We need four covers a year, each closing an opening in the side of a dry underwater hull and carrying six cable fittings through it.

**Seat, counted from its middle:** a flat 92 mm wide and 128 mm long, with an opening of 56 × 96 mm. A 2.5 mm O-ring lies in the seat's own groove round the opening, on a line 65 × 105 mm. The seat has M4 threads at x ±38.5 and y 0 and ±48, 11 mm deep.

**Fittings:** M10 studs 14 mm long, with a 16 mm hexagon and face seal outside and a 16 mm nut, 5 mm high, inside. A spanner must reach each one.

**Pressure:** 0.1 MPa from outside, 0.03 MPa from inside. The outside face sees fresh and salt water.

Both faces of this cover seal, one on the hull's O-ring and one under six fittings, so it is a plain flat plate with no grooves of its own. I cut it by laser from 6.35 mm aluminium 6061 and anodise it against the water.

Over the 56 mm span, 0.1 MPa gives about 4 MPa in a solid plate. Even three times that at the edges of the holes is low. The 14 mm studs still have 7.65 mm left inside for their 5 mm nuts.

The six holes are 10.2 mm, at x ±14 and y 0 and ±32. Nuts then stay inside the opening, and the hexagons stand at least 9.5 mm apart for a spanner. The plate is 88 × 124 mm, which covers the O-ring and leaves 2 mm at each end of the seat. Six 4.5 mm holes take the M4 screws. From inside, 0.03 MPa on 65 × 105 mm pulls each with only 34 N.

The part in FreeCAD (millimetres):

```python
"""Cable panel."""

import FreeCAD as App
import Part
from FreeCAD import Vector

PLATE = 6.35
CLEARANCE = {3: 3.4, 4: 4.5, 5: 5.5, 6: 6.6}  # ISO 273 medium
PANEL_W, PANEL_L, PANEL_R = 88, 124, 8
PANEL_SCREWS = [(x, y) for x in (-38.5, 38.5) for y in (-48, 0, 48)]
PORT_ROW, PORT_PITCH = 14, 32
PANEL_PORTS = [(x, y) for x in (-PORT_ROW, PORT_ROW) for y in (-PORT_PITCH, 0, PORT_PITCH)]  # M10 bulkheads
CONNECTOR_HOLE = 10.2


def holes(spots, diameter):
    """Right through."""
    return [Part.makeCylinder(diameter / 2, PLATE + 2, Vector(x, y, -1)) for x, y in spots]


def slab(width, length, radius, z0, z1):
    box = Part.makeBox(width, length, z1 - z0, Vector(-width / 2, -length / 2, z0))
    corners = [e for e in box.Edges if e.BoundBox.ZLength > (z1 - z0) / 2]
    return box.makeFillet(radius, corners)


panel = slab(PANEL_W, PANEL_L, PANEL_R, 0, PLATE)
panel = panel.cut(holes(PANEL_SCREWS, CLEARANCE[4]))
panel = panel.cut(holes(PANEL_PORTS, CONNECTOR_HOLE))

result = panel
Part.show(result)
```
